A UV lamp on a printer's carriage blows its cooling air out at both ends of its fins, and this part has to send all of it rearward, away from the ink. From the middle of the heat sink's underside: the sink is 25 mm wide, 40 long and 40 high, with fins from 10 mm up running front to back, and a fan 25 mm square sits on top. The carriage's back plate is 38 mm behind, with a 25 x 30 mm window from 10 to 40 mm up and M3 threads at ±5 mm, 55 mm up. The sink reaches 70 °C; a lead passes 19 mm to the right and the cover is 22 mm to the left; it goes on from above once the lamp is in, and we make 200 printers yearly.

It's a thin box with three openings, no load and some heat, so I print it in ABS, which bears 70 °C. Walls of 1.5 mm are enough to guide air.

The box drops over the heat sink with 0.3 mm all round. It closes the fins' front end and both sides, so nearly all the air that the fan pushes down leaves at the rear. But it has to be all, and the box as drawn misses that: air leaks through the play, 39 mm² round the sink's foot and 30 mm² round the fan, together 9% of the outlet's area. Two strips of self-adhesive silicone sponge, 2 mm square, must be added. One goes round the sink before the lamp is fitted, with its top 9 mm up, so that the box's lower edge, 8.5 mm up, presses on it. The other goes on the roof, tight round the fan, once the box is on. The open bottom fits round the sink; behind the sink a floor closes the channel, level with the foot of the fins. The roof has a 25.6 mm square hole for the fan.

The outlet is 25.6 x 30.3 mm and butts against the window. A 3 mm thick ear above it takes two screws from the front, in 3.8 mm holes that let the box settle on the sink before it is tightened. Ear and outlet end in one plane, so the part prints standing on that face. Outside it is 28.6 mm wide, which clears the lead and the cover.

CAD program (CadQuery, mm):

```python
"""Lamp duct."""

import cadquery as cq

WIDE_HOLE = 3.8
EAR_T = 3
MGN12H = dict(w=12, h=8, pitch=25, m=3, top=13, gap=3, wide=27, long=45.4, holes=(20, 20), deep=3.5)
MGN15C = dict(w=15, h=10, pitch=40, m=3, top=16, gap=4, wide=32, long=42, holes=(20, 25), deep=4)
SPINE_FRONT = 299
SADDLE_BACK = SPINE_FRONT - MGN15C["top"]
Z_SADDLE = (56, 94, 6)
BEAM_BACK = SADDLE_BACK - Z_SADDLE[2]
BEAM_T = 20
COVER_Y = 160
COVER_T = 2.5
BACK_Y = BEAM_BACK - BEAM_T - MGN12H["top"]
BACK_T = 6
FRAME_Y = (COVER_Y + COVER_T, BACK_Y - BACK_T)
HEAD_Y = 200
LAMP_H = 40
LAMP_SINK = (25, 40)
LAMP_BASE = 10
DUCT_T, DUCT_PLAY, DUCT_EAR, DUCT_SCREWS = 1.5, 0.3, (20, 60), [(-5, 55), (5, 55)]


def slab(x0, x1, y0, y1, z0, z1):
    return cq.Workplane("XY", origin=(x0, y0, z0)).box(x1 - x0, y1 - y0, z1 - z0, centered=False)


half, end, rear = LAMP_SINK[0] / 2 + DUCT_PLAY, LAMP_SINK[1] / 2 + DUCT_PLAY, FRAME_Y[1] - HEAD_Y
duct = (
    slab(-half - DUCT_T, half + DUCT_T, -end - DUCT_T, rear, LAMP_BASE - DUCT_T, LAMP_H + DUCT_PLAY + DUCT_T)
    .union(slab(-DUCT_EAR[0] / 2, DUCT_EAR[0] / 2, rear - EAR_T, rear, LAMP_H, DUCT_EAR[1]))
    .cut(slab(-half, half, -end, rear, LAMP_BASE, LAMP_H + DUCT_PLAY))
    .cut(slab(-half, half, -end, end, 0, LAMP_BASE))  # goes over the heat sink
    .cut(slab(-half, half, -half, half, LAMP_H, DUCT_EAR[1]))  # and round the fan
)
screws = (
    cq.Workplane("XZ", origin=(0, rear, 0))
    .pushPoints(DUCT_SCREWS)
    .circle(WIDE_HOLE / 2)
    .extrude(EAR_T)
)

result = duct.cut(screws)
```
